- Upper half of a clamp that fixes a drone's motor mount to its arm.
- Datum: axis of the arm's tube, 25 mm outside, with a thin wall of 1 mm.
- A motor plate lies on top, its underside 17.5 mm above the axis. A lower clamp half sits below the axis and has M3 threads 16 mm either side of it.
- Long M3 screws pass down through plate and clamp into those threads, and must be able to squeeze the tube.
- Two such clamps, 56 mm apart, share one motor: 33 N of lift and up to 1 N m of twist about the upright axis.
- The motor plate is about 47 mm wide at the clamp.
- Vibration, weather. Weight at the arm's end counts.
- 3,600 a year.

Squeezing a 1 mm wall calls for an even grip, so the clamp follows the tube over almost half its circumference with a 25 mm bore. It stops 0.25 mm short of the axis. With the same on the lower half, a 0.5 mm gap remains for the screws to close.

The twist is light: 1 N m over 56 mm is 18 N at each clamp. A thickness of 6 mm is enough, and still leaves 1.4 mm beside the 3.2 mm screw holes.

The block is 38 mm wide and 17.25 mm high, with 5 mm of metal above the tube. Its flat top carries the motor plate directly. It is milled from 6061 plate, with 2 mm radii on the upright edges, and anodised. The holes are plain clearance holes, so the screws pull only on the threads below. The part is symmetrical and can't be fitted the wrong way round.

CAD program (CadQuery, mm):

```python
"""Upper clamp. The origin is on the tube's axis; z runs along the tube, y up to the motor plate."""

import cadquery as cq

TUBE_D = 25
M3_CLEAR = 3.2
CLAMP_T = 6
CLAMP_W = 38
CLAMP_H = 35
CLAMP_R = 2
CLAMP_GAP = 0.5
CLAMP_SCREW_Y = 16
SIDES = (-1, 1)
hole_d = M3_CLEAR

clamp = (
    cq.Workplane("XY", origin=(0, CLAMP_GAP / 2, 0))
    .box(CLAMP_W, (CLAMP_H - CLAMP_GAP) / 2, CLAMP_T, centered=(True, False, True))
    .edges("|Y")
    .fillet(CLAMP_R)
    .faces(">Z")
    .workplane(origin=(0, 0, 0))
    .hole(TUBE_D)
    .faces(">Y")
    .workplane(origin=(0, 0, 0))
    .pushPoints([(s * CLAMP_SCREW_Y, 0) for s in SIDES])
    .hole(hole_d)
)

result = clamp
```
